A clear plastic grease reservoir needs its top closed and vented. The pump hangs outdoors, at -25 to 70 °C.

Take the shoulders of the four tie rods as datum, z up. The rods stand at radius 85, at 45° to the wall. Each has a 7 mm hexagon shoulder and a 5 mm shank rising 17 mm, threaded M5 over its last 8. Their dome nuts have 6 mm of thread and are tightened to 2 N m.

The tube is 152 mm outside and ends at z 6. Its mouth is bored to 147 mm, 16 deep, with a lead-in. An O-ring 140 × 3 seals in that bore. The tube needs 2 mm of free length above it and must carry no clamping load.

A G1/8 breather with an 8 mm stud screws in at the centre. The paddle below reaches z -18.5. Yearly need: 2,000.

The rods must carry the clamping, and the tube none. So the lid rests on the four shoulders, and its inside roof is at z 8, which leaves the tube its 2 mm.

It is pressure die cast in A380, 12 mm high with a 4 mm roof. Ears rounded to 8 mm surround the 5.3 mm rod holes. At 2 N m a nut pulls about 2 kN; on the 20 mm² of shoulder that is 98 MPa. The 12 mm height leaves 5 mm of rod for each nut.

A 146.5 mm spigot reaches 7 mm below the datum. Its groove is turned after casting to 142.2 mm, so the 3 mm cord has 2.4 mm of room and is squeezed by 20%. An outer skirt surrounds the tube's end with a millimetre to spare.

The central boss is 9 mm thick, enough for the breather's stud.

CAD program (FreeCAD, mm):

```python
"""Lid."""

import math

import FreeCAD as App
import Part
from FreeCAD import Vector

G18 = (9.73, 0.907, 8.8)
ROD_R = 85
EAR_R = 8
TUBE_D = 152
LID_D = 160
LID_H = 12
SOCKET_D = 147
TUBE_CORD = 3
GROOVE_D, GROOVE_W, GROOVE_LAND = SOCKET_D - 2 * 0.8 * TUBE_CORD, 4, 2  # squeezes the cord by 20%
REGISTER_D = TUBE_D + 2
SPIGOT_D = SOCKET_D - 0.5
SPIGOT_ID = 136
LID_SPIGOT = 7
LID_T = 4
LID_HOLE = 5.3
VENT_BOSS_D = 18
LID_GROOVE = GROOVE_LAND - LID_SPIGOT
RODS = [
    Vector(ROD_R * math.cos(math.radians(a)), ROD_R * math.sin(math.radians(a)), 0)
    for a in range(45, 360, 90)
]


def polar(radius, angle, centre=Vector(0, 0, 0)):
    a = math.radians(angle)
    return centre + Vector(radius * math.cos(a), radius * math.sin(a), 0)


def ring(outer, inner, height):
    return Part.makeCylinder(outer / 2, height).cut(Part.makeCylinder(inner / 2, height))


def ears(radius, inset=0):
    """The rim with four ears of 60 degrees, rounded about the tie rods."""
    corner = 5
    rim = LID_D / 2 - inset
    tip = radius - inset
    hollow = corner + inset
    # angle between an ear's axis and the centres of the rounds at its root
    reach = LID_D / 2 + corner
    b = 60 - math.degrees(math.acos((ROD_R / 2 + radius + corner) / reach))
    edges = []
    for a, rod in zip(range(45, 360, 90), RODS):
        low = polar(reach, a - b)
        high = polar(reach, a + b)
        p1 = polar(rim, a - b)
        p2 = polar(hollow, a + 120, low)
        p3 = polar(tip, a - 60, rod)
        p4 = polar(tip, a + 60, rod)
        p5 = polar(hollow, a - 120, high)
        p6 = polar(rim, a + b)
        p7 = polar(rim, a + 90 - b)
        edges += [
            Part.Arc(p1, polar(hollow, a + 150 - b / 2, low), p2).toShape(),
            Part.LineSegment(p2, p3).toShape(),
            Part.Arc(p3, polar(tip, a, rod), p4).toShape(),
            Part.LineSegment(p4, p5).toShape(),
            Part.Arc(p5, polar(hollow, a - 150 + b / 2, high), p6).toShape(),
            Part.Arc(p6, polar(rim, a + 45), p7).toShape(),
        ]
    return Part.Wire(edges)


def lid_casting():
    seat = LID_H - LID_T
    top = ears(EAR_R, LID_H * math.tan(math.radians(1.5)))
    top.translate(Vector(0, 0, LID_H))
    lid = Part.makeLoft([ears(EAR_R), top], True, True)
    lid = lid.cut(Part.makeCone((REGISTER_D + 0.8) / 2, REGISTER_D / 2, seat))
    foot = Vector(0, 0, -LID_SPIGOT)
    lid = lid.fuse(Part.makeCone((SPIGOT_D - 0.7) / 2, SPIGOT_D / 2, seat + LID_SPIGOT, foot))
    lid = lid.removeSplitter()
    lid = lid.cut(Part.makeCone((SPIGOT_ID + 1.4) / 2, SPIGOT_ID / 2, seat + LID_SPIGOT, foot))
    lid = lid.fuse(Part.makeCone(VENT_BOSS_D / 2, (VENT_BOSS_D + 2) / 2, seat - 3, Vector(0, 0, 3)))
    lid = lid.removeSplitter()
    edges = [e for e in lid.Edges if e.BoundBox.ZMin > seat - 0.1 and e.BoundBox.ZMax < seat + 0.1]
    return lid.makeFillet(0.5, edges)


lid = lid_casting()
lid = lid.cut(ring(TUBE_D, GROOVE_D, GROOVE_W).translated(Vector(0, 0, LID_GROOVE)))
below = Vector(0, 0, -LID_SPIGOT - 1)
through = LID_H + LID_SPIGOT + 2
lid = lid.cut(Part.makeCylinder(G18[0] / 2, through, below))  # G1/8 for the breather
for rod in RODS:
    lid = lid.cut(Part.makeCylinder(LID_HOLE / 2, through, rod + below))

result = lid
Part.show(result)
```
